- Houses the mainspring of a small movement and drives it: six turns of the next arbor for each of its own.
- Heights from the bottom plate's upper face; the top plate is at 14.
- Spring: strip 5.5 by 0.25 by 1,300, on an arbor core 8 across. Its outer end hangs on a riveted hook with a 1.45 shank.
- Arbor journal below the core: 5.95.
- Driven pinion: 12 teeth, module 0.5, 20 degrees, profile shift +0.3, axis 21 away, teeth from 1.9 to 5.3.
- A wheel on that arbor turns at 0.4 to 1.9 and comes within 5.6 of this axis; an eccentric overhangs at 10.6.
- A lid 1 thick closes the top and carries the upper bearing.
- Wound tight, the spring gives 115 N mm. A hand that turns the key on against it brings 500 N mm, 46 N at the hook. 200 a year.

Six to one on a 12-tooth pinion means 72 teeth, pitch diameter 36. A shift of -0.3 offsets the pinion's and keeps the centres at 21. With the key forced against the tight spring, the teeth carry 500/18 = 28 N over a 2.5 face.

A mainspring gives most turns when it fills about half its room. The strip covers 325 mm²; a 30 mm bore round the 8 mm core offers 656. The wall is 1 mm, and the hook's 1.5 hole goes through it at the strip's mid-height.

The drum is 8 high and sits from 2.3 to 10.3, between the wheel below and the eccentric above. A boss 8 across reaches down 2.2 to the plate, clear of the wheel's edge, and lengthens the 6 mm bearing to 3.2. The rim is bored 30.8 for a pressed lid.

Brass C360 turns and hobs cleanly. Bore and outside come from one chucking, so the teeth run true to the bearing.

The model, in FreeCAD:

```python
"""Barrel. Z counts from the drum's underside, 2.3 above the bottom plate's upper face."""

import math
import FreeCAD as App
import Part
from FreeCAD import Vector


def polar(r, angle, z=0):
    return Vector(r * math.cos(math.radians(angle)), r * math.sin(math.radians(angle)), z)


END_PLAY = 0.1
MODULE, SHIFT, BACKLASH, PRESSURE_ANGLE = 0.5, 0.3, 0.05, 20
BARREL_TEETH = 72
KEY_JOURNAL_D = 6
BARREL_Z = 2.3
BARREL_D, BARREL_BORE, BARREL_H, BARREL_WALL, BARREL_FACE, LID_D = 32, 30, 8, 1, 2.5, 30.8
BARREL_BOSS_D = 8
BARREL_BOSS_L = BARREL_Z - END_PLAY
MAINSPRING_W = 5.5
MAINSPRING_T = 0.25
HOOK_WAY = -120
HOOK_Z = BARREL_WALL + MAINSPRING_T + MAINSPRING_W / 2
HOOK_SHANK_D = 1.5


def gear_outline(teeth, shift):
    """Involute teeth; one stands on +x."""
    pitch_r, alpha = MODULE * teeth / 2, math.radians(PRESSURE_ANGLE)
    base, tip, root = pitch_r * math.cos(alpha), pitch_r + MODULE * (1 + shift), pitch_r - MODULE * (1.25 - shift)
    thick = MODULE * (math.pi / 2 + 2 * shift * math.tan(alpha)) - BACKLASH

    def involute(r):
        a = math.acos(min(base / r, 1))
        return math.tan(a) - a

    def half(r):
        return math.degrees(thick / (2 * pitch_r) + involute(pitch_r) - involute(r))

    low = max(base, root)
    edges = []
    for k in range(teeth):
        turn = k * 360 / teeth
        rise = [polar(r, turn - half(r)) for r in (low, (low + tip) / 2, tip)]
        fall = [polar(r, turn + half(r)) for r in (tip, (low + tip) / 2, low)]
        if low > root:
            edges.append(Part.LineSegment(polar(root, turn - half(low)), rise[0]).toShape())
        edges.append(Part.Arc(*rise).toShape())
        edges.append(Part.Arc(rise[-1], polar(tip, turn), fall[0]).toShape())
        edges.append(Part.Arc(*fall).toShape())
        if low > root:
            edges.append(Part.LineSegment(fall[-1], polar(root, turn + half(low))).toShape())
        edges.append(Part.Arc(*[polar(root, turn + a)
                                for a in (half(low), 180 / teeth, 360 / teeth - half(low))]).toShape())
    return Part.Face(Part.Wire(edges))


teeth = gear_outline(BARREL_TEETH, -SHIFT)
barrel = teeth.extrude(Vector(0, 0, BARREL_FACE))
barrel = barrel.fuse(Part.makeCylinder(BARREL_D / 2, BARREL_H))
barrel = barrel.fuse(Part.makeCylinder(BARREL_BOSS_D / 2, BARREL_BOSS_L, Vector(0, 0, -BARREL_BOSS_L)))
barrel = barrel.removeSplitter()

barrel = barrel.cut(Part.makeCylinder(BARREL_BORE / 2, BARREL_H - BARREL_WALL, Vector(0, 0, BARREL_WALL)))
barrel = barrel.cut(Part.makeCylinder(LID_D / 2, BARREL_WALL, Vector(0, 0, BARREL_H - BARREL_WALL)))
barrel = barrel.cut(Part.makeCylinder(KEY_JOURNAL_D / 2, BARREL_BOSS_L + BARREL_H, Vector(0, 0, -BARREL_BOSS_L)))
barrel = barrel.cut(Part.makeCylinder(HOOK_SHANK_D / 2, BARREL_D, Vector(0, 0, HOOK_Z), polar(1, HOOK_WAY)))

result = barrel.removeSplitter()
Part.show(result)
```
